- Needed: the gear that turns one wheel of a construction-toy rover. Children also reuse it in other builds.
- Datum: the wheel axle's axis and the gear's mid-plane.
- Axle: cross section, 4.7 over the tips, arms 1.88. The gear is pushed on and pulled off by hand.
- Meshes with nylon 12-tooth pinions, module 1, 20°, 7.8 wide, 24 mm from the axis, on one side or on two opposite sides.
- Room: a beam at -4.1 mm, the wheel at +4.05 mm, an identical gear on an axis 48 mm away.
- Building grid 8 mm; other elements join by such axles or by 4.8 pins.
- Worst torque 0.25 N·m, when the motor stalls and one wheel takes it all. Speed 85 rpm, dry, indoors.
- Yearly need: 600,000.

A 24 mm centre distance at module 1 asks for 48 teeth in a pair, so this gear has 36. It runs dry against nylon, so it is moulded in acetal.

The teeth run on over a bevel on each face, down to a plain ring, which leaves about 4.6 mm of face at the pitch circle. A stall puts 250 / 18 = 13.9 N there, or 13.9 / (4.6 x 0.4) = 8 MPa.

At 7.8 mm wide it fits between beam and wheel. Both faces are sunk 2.9, leaving a 2 mm web, and four windows take out more material. Ribs tie the bosses to the rim.

For other builds there are cross holes at the centre and 8 mm to either side, and round 4.9 holes 8 mm above and below, without recesses for a snap pin's lips. A 1.1 mm slit joins the three cross holes. It lets their walls spring, so a hole can pinch two axle tips by 0.04 and still let go by hand. This grip needs the building system's moulds, which hold 0.01; a plain mould's 0.1 could leave the hole loose or far too tight. The mould is fed through the hub at two points, one on each side of the slit, so that the teeth fill evenly.

CAD program (CadQuery, mm):

```python
"""Wheel gear."""

import math
import cadquery as cq

PITCH = 8
BEAM_W = 7.4
BEAM_T = 7.8
HOLE_D = 4.9
AXLE_D = 4.7
CROSS_D, CROSS_ARM, BAR_HOLE = 4.8, 1.96, 3  # a cross hole clears an axle all round, and also grips a soft 3.2 rod
SPRUNG, RELIEF_W = 0.04, 1.1  # it pinches only two of the axle's tips, by this much, in a wall that a long slit makes soft
GRIP, LEAD = 2.9, 0.15  # a cross hole is straight for GRIP, then opens by LEAD a side
DRAFT = 0.6
SLOPE = math.tan(math.radians(DRAFT))
MODULE = 1
WHEEL_TEETH = 36
SIDES = (-1, 1)  # the gear's two faces


def polar(length, angle):
    return length * math.cos(math.radians(angle)), length * math.sin(math.radians(angle))


def both_sides(half):
    return [*half, *[(x, -y) for x, y in reversed(half)]]


def turned(profile):
    """A body of revolution about Z from (radius, z) points."""
    return cq.Workplane("XZ").polyline(profile).close().revolve(360, (0, 0, 0), (0, 1, 0))


def drum(d, length):
    top = d / 2 - SLOPE * length / 2
    return turned([(0, -length / 2), (top, -length / 2), (d / 2, 0), (top, length / 2), (0, length / 2)])


def cross(d, arm, bore, pinch, z=0):
    """A cross d over its tips, at height z; the arm along y is shorter, pinch over its tips."""
    r, p, h = d / 2, pinch / 2, arm / 2
    x_tip, y_tip = math.sqrt(r**2 - h**2), math.sqrt(p**2 - h**2)
    c = math.sqrt((bore / 2) ** 2 - h**2)  # where the bore meets the arms
    m = bore / 2 * math.sqrt(0.5)
    return (
        cq.Workplane("XY", origin=(0, 0, z))
        .moveTo(x_tip, -h)
        .threePointArc((r, 0), (x_tip, h))
        .lineTo(c, h)
        .threePointArc((m, m), (h, c))
        .lineTo(h, y_tip)
        .threePointArc((0, p), (-h, y_tip))
        .lineTo(-h, c)
        .threePointArc((-m, m), (-c, h))
        .lineTo(-x_tip, h)
        .threePointArc((-r, 0), (-x_tip, -h))
        .lineTo(-c, -h)
        .threePointArc((-m, -m), (-h, -c))
        .lineTo(-h, -y_tip)
        .threePointArc((0, -p), (h, -y_tip))
        .lineTo(h, -c)
        .threePointArc((m, -m), (c, -h))
        .close()
    )


def cross_socket(depth, grip, tight):
    """A cross hole from its floor at z = 0 to its mouth at depth, with a lead-in. Only the ends of the arm along y grip."""
    def section(more, z):
        return cross(CROSS_D + more, CROSS_ARM + more, BAR_HOLE + more, AXLE_D - tight + more, z)

    lead_in = cq.Solid.makeLoft([section(0, grip).val(), section(2 * LEAD, depth).val()], True)
    return section(0, 0).extrude(grip).union(cq.Workplane(obj=lead_in))


def cross_hole(thick, tight):
    socket = cross_socket(thick / 2 + 0.1, min(GRIP, thick / 2 - 0.5), tight)
    return socket.union(socket.mirror("XY"))


def relief(reach):
    """A slit along x through a cross hole, so that the two walls that grip can spring apart."""
    top = BEAM_T / 2 + 1
    narrow, wide = RELIEF_W / 2, RELIEF_W / 2 + SLOPE * top
    profile = [(-wide, -top), (wide, -top), (narrow, 0), (wide, top), (-wide, top), (-narrow, 0)]
    return cq.Workplane("YZ").polyline(profile).close().extrude(reach, both=True)


def gear_outline(module, teeth, backlash, addendum, root):
    """Involute teeth of 20 degrees, each flank one arc, with a tooth on +x."""
    pitch, angle = module * teeth / 2, math.radians(20)
    base, tip = pitch * math.cos(angle), pitch + module * addendum
    thick = module * math.pi / 2 - backlash / 2

    def involute(r):
        a = math.acos(base / r)
        return math.tan(a) - a

    def half(r):
        return math.degrees(thick / (2 * pitch) + involute(pitch) - involute(max(r, base)))

    def at(r, s, k):
        return polar(r, 360 * k / teeth + s * half(r))

    middle = (base + tip) / 2
    sketch = cq.Workplane("XY").moveTo(*at(root, -1, 0))
    for k in range(teeth):
        if k:
            sketch = sketch.lineTo(*at(root, -1, k))
        sketch = (
            sketch.lineTo(*at(base, -1, k))
            .threePointArc(at(middle, -1, k), at(tip, -1, k))
            .lineTo(*at(tip, 1, k))
            .threePointArc(at(middle, 1, k), at(base, 1, k))
            .lineTo(*at(root, 1, k))
        )
    return sketch.close()


def double_bevel(teeth, ring_r, recess_h):
    """Spur teeth that run on over a bevel on each face, down to a plain ring."""
    pitch, half = MODULE * teeth / 2, BEAM_T / 2
    root, tip = pitch - 1.25 * MODULE, pitch + MODULE
    part = gear_outline(MODULE, teeth, 0.3, addendum=0.85, root=ring_r - 0.2).extrude(half, both=True)
    part = part.intersect(turned(both_sides([(0, half - 0.1), (pitch - 1.7, half - 0.1), (tip, 1.4)])))
    part = part.union(turned(both_sides([(0, half), (ring_r, half), (ring_r + 0.1, half - 0.7), (root, 1.2)])))
    recess_r = ring_r - 1.1
    for s in SIDES:
        floor = s * (half - recess_h)
        part = part.cut(turned([(0, s * half), (recess_r, s * half), (recess_r - SLOPE * recess_h, floor), (0, floor)]))
    return part.union(drum(BEAM_W - 0.6, BEAM_T))


ring_r, spoke = 14.6, 4.3
part = double_bevel(WHEEL_TEETH, ring_r, 2.9)

windows = (
    cq.Sketch()
    .circle(ring_r - 1.3)
    .rect(2 * ring_r, 2 * spoke, mode="s")
    .rect(2 * spoke, 2 * ring_r, mode="s")
    .vertices()
    .fillet(1)
)
part = part.cut(cq.Workplane("XY").placeSketch(windows).extrude(BEAM_T, both=True))

boss = drum(BEAM_W - 0.4, BEAM_T - 0.4)
for x, y in ((PITCH, 0), (0, PITCH), (-PITCH, 0), (0, -PITCH)):
    part = part.union(boss.translate((x, y, 0)))

# ribs from the bosses to the rim
part = part.union(cq.Workplane("XY").polarArray(ring_r - 2.2, 0, 360, 4).rect(3, 1.1).extrude(2.8, both=True))

axle_hole = cross_hole(BEAM_T, SPRUNG)
for x in (0, PITCH, -PITCH):
    part = part.cut(axle_hole.translate((x, 0, 0)))
part = part.cut(relief(PITCH))

part = part.cut(
    cq.Workplane("XY").pushPoints([(0, PITCH), (0, -PITCH)]).circle(HOLE_D / 2).extrude(BEAM_T / 2, both=True)
)

result = part
```
